Fingers tighten the swivel lock of a bench vise through this small lever, two to each vise.

- It slides in a 6.3 mm cross hole through a screw head 19 mm in diameter, and must stay captive.
- A 100 N push near one end has to give about 5 N m.
- A wall stands 19 mm from the screw's axis. The long side can't pass it, so the user slides the lever through after each half turn; the short side must then clear the wall.
- The foot of the vise lies 12 mm below the hole's centre.
- Indoor workshop, oily hands.
- Annual quantity: 40,000.

Torque asks for a long lever and the wall for a short one, which is why the bar slides. At 70 mm overall, slid to one end, it reaches about 55 mm from the screw's axis on the long side. A push 50 mm out gives 5 N m. The short side sticks out only 15 mm and passes the wall.

A 6 mm rod runs freely in the 6.3 mm hole. Bending where it leaves the head is 100 N x 40.5 mm / 21.2 mm³ = 191 MPa, which drawn C45 takes without setting.

The ends are pinched flat, 8 mm wide and 4.5 mm thick, so they can't go through the hole. This needs no extra piece, but it has to be done after the bar is in the screw. The rod is sawn, tumbled and zinc plated first, and the soft zinc follows the pinch.

CAD program (FreeCAD, mm):

```python
"""Lock bar."""

import FreeCAD as App
import Part
from FreeCAD import Vector

LOCK_BAR_D = 6
LOCK_BAR_L = 70
PINCH_L, PINCH_W, PINCH_T, PINCH_SLOPE, PINCH_NECK_D, PINCH_NECK_L = 6.5, 8, 4.5, 1.5, 5, 2

end, pinch, neck = LOCK_BAR_L / 2, LOCK_BAR_L / 2 - PINCH_L, PINCH_NECK_D / 2
profile = [
    (0, 0), (LOCK_BAR_D / 2, 0), (LOCK_BAR_D / 2, pinch - PINCH_NECK_L),
    (neck, pinch - PINCH_NECK_L / 2), (neck, pinch), (PINCH_W / 2, pinch + PINCH_SLOPE),
    (PINCH_W / 2, end - PINCH_SLOPE), (neck, end), (0, end), (0, 0),
]
bar = Part.Face(Part.makePolygon([Vector(x, 0, z) for x, z in profile])).revolve(
    Vector(0, 0, 0), Vector(0, 0, 1), 360
)
flats = [
    Part.makeBox(PINCH_W, PINCH_W, PINCH_L, Vector(-PINCH_W / 2, y, pinch))
    for y in (-PINCH_T / 2 - PINCH_W, PINCH_T / 2)
]

half = bar.cut(flats)
result = half.fuse(half.mirror(Vector(0, 0, 0), Vector(0, 0, 1)))
Part.show(result)
```
